This part closes the top of a quadcopter's load frame, inside a hull 216 mm wide and 304 mm long, and 400 are needed a year. From the aircraft's centre, with y toward the tail, it meets four arm roots on the diagonals (M3 threads 111 and 123 mm out, 14 mm either side of the arm's line), two cross members (M3 at x ±22 and ±62, y ±104) and two leg braces (M4 at x ±79.8, y ±5); an arm root loads it in its plane with 480 N, and a brace with 970 N fore or aft. On top, with no reach from below, M3 screws hold the canopy (±56, ±122 and ±91, 0), power board (±36, ±39), radio (±31, 80) and lead clamp (±16.5, −96), while battery leads drop past its nose and arm leads past its sides.

Its main loads lie in its own plane, so a flat sheet does the work: 2 mm aluminium 6061-T6, cut by laser, which needs no tool for 400 a year.

Large windows leave strips along the load paths. A brace's 970 N splits fore and aft into rim strips about 7 mm wide: 485 / (7 × 2) = 35 MPa of direct stress. The brace stands about 20 mm inboard of them, and the bending that this adds is to be tested. A 10 mm rung across the middle ties the two braces together. Each arm root gets a landing 38 mm wide, with a 14 mm slot running in between its screws.

The nose is cut back to y = −110 between the front canopy screws, so the battery leads can drop there; the side windows pass the arm leads.

Nobody can hold a nut underneath, so the fourteen M3 points on top are holes for self-clinching nuts. They are 4.25 mm wide, +0.08/0, because the shank of such a nut measures up to 4.22 mm and may not enter a hole of 4.2 mm. Screws into the frame pass clearance holes of 3.4 and 4.5 mm.

CAD program (CadQuery, mm):

```python
"""Frame plate."""

import math
import cadquery as cq

ARM_Z = 386
ARM_ANGLES = (315, 45, 135, 225)  # front right, rear right, rear left, front left, as seen from ahead of the nose
M3_CLEAR = 3.4
M4_CLEAR = 4.5
RIM = [(50, -155), (63, -128), (111, -80), (111, -67), (101, 0), (111, 67), (111, 80), (63, 128), (57, 155)]
CANOPY_SCREWS = [(s * x, y) for x, y in ((56, -122), (91, 0), (56, 122)) for s in (1, -1)]
TRAY_Z = -22
WALL = 1.7
PLATE_T = 2
BOARD_HOLES = [(sx * 36, sy * 39) for sy in (-1, 1) for sx in (1, -1)]
CROSS_Y = 104
CROSS_TOP_X = (22, 62)
PLATE_END, NOSE_EDGE, SIDE_EDGE, RUNG_W = 131, CROSS_Y + 6, 49, 10  # edges of the frame plate and its windows, and the rung that ties the two legs
TIE_SCREW_Y = 5
LEAD_CLAMP_Y = -96
LEAD_CLAMP_SCREW = 16.5
RADIO_Y = 80
RADIO_EAR = 31
FORK_R = 153
FORK_W = 38
FORK_SCREWS = [(x, y) for x in (-42, -30) for y in (14, -14)]
SKID_X, FOOT_D, LEG_ANGLE = 207, 29, 20
SKID_Z = FOOT_D / 2
LEG_RUN = (ARM_Z + TRAY_Z - SKID_Z) / math.cos(math.radians(LEG_ANGLE))  # skid's axis to chassis
LEG_X = SKID_X - LEG_RUN * math.sin(math.radians(LEG_ANGLE))


def shape(points, radius):
    """A plate of one polygon, with round corners."""
    return cq.Workplane("XY").polyline(points).close().extrude(PLATE_T).edges("|Z").fillet(radius)


def pins(d, spots):
    """Round pins through the plate's thickness, d across."""
    return cq.Workplane("XY").pushPoints(spots).circle(d / 2).extrude(PLATE_T)


def whole(half):
    return [*half, *[(-x, y) for x, y in reversed(half)]]


def inset(half, by):
    """The ring moved inward in plan."""
    ring, out = [cq.Vector(x, y, 0) for x, y in whole(half)], []
    for i in range(len(half)):
        a, b = (ring[i] - ring[i - 1]).normalized(), (ring[i + 1] - ring[i]).normalized()
        q = ring[i] + cq.Vector(-a.y - b.y, a.x + b.x, 0) * (by / (1 + a.dot(b)))
        out.append((q.x, q.y))
    return out


def on_arms(spots, r=FORK_R):
    """Points given along an arm, on all four arms."""
    return [
        (cq.Location((0, 0, 0), (0, 0, 1), a) * cq.Location((r + x, y, 0))).toTuple()[0][:2]
        for a in ARM_ANGLES
        for x, y in spots
    ]


def cross_screws(xs):
    return [(s * x, y) for y in (-CROSS_Y, CROSS_Y) for x in xs for s in (1, -1)]


def radio_screws():
    return whole([(RADIO_EAR, RADIO_Y)])


def lead_clamp_screws():
    return whole([(LEAD_CLAMP_SCREW, LEAD_CLAMP_Y)])


def tie_screws():
    return whole([(LEG_X, TIE_SCREW_Y), (LEG_X, -TIE_SCREW_Y)])


def plate_nuts():
    return CANOPY_SCREWS + BOARD_HOLES + radio_screws() + lead_clamp_screws()


def make_frame_plate():
    rung = RUNG_W / 2
    side = [(SIDE_EDGE, rung), (67, rung), (73, 12), (87, 12), (94, 24), (99, 56), (79, 60), (74, 64), (90, 80), (80, 90), (64, 74), (SIDE_EDGE, 92)]
    pads = (
        cq.Workplane("XY")
        .polarArray(124, 45, 360, 4)
        .rect(20, FORK_W)
        .extrude(PLATE_T)
        .edges("|Z")
        .fillet(1)
    )
    part = shape(whole(inset(RIM, 1.4 + WALL)), 9).union(pads)
    for sy in (1, -1):
        part = part.cut(shape(whole([(75, sy * 165), (75, sy * PLATE_END), (SIDE_EDGE, sy * PLATE_END), (SIDE_EDGE, sy * NOSE_EDGE)]), 4))
    part = part.cut(shape(whole([(39, -90), (39, -52), (30, -44), (30, -rung)]), 5))
    part = part.cut(shape(whole([(30, rung), (30, 50), (24, 58), (24, 97)]), 5))
    for sx in (1, -1):
        for sy in (1, -1):
            part = part.cut(shape([(sx * x, sy * y) for x, y in side], 2.5))
    return (
        part.cut(pins(M3_CLEAR, on_arms(FORK_SCREWS) + cross_screws(CROSS_TOP_X)))
        .cut(pins(M4_CLEAR, tie_screws()))
        .cut(pins(4.25, plate_nuts()))  # +0.08/0, for M3 self-clinching nuts, whose shank measures up to 4.22
    )


result = make_frame_plate()
```
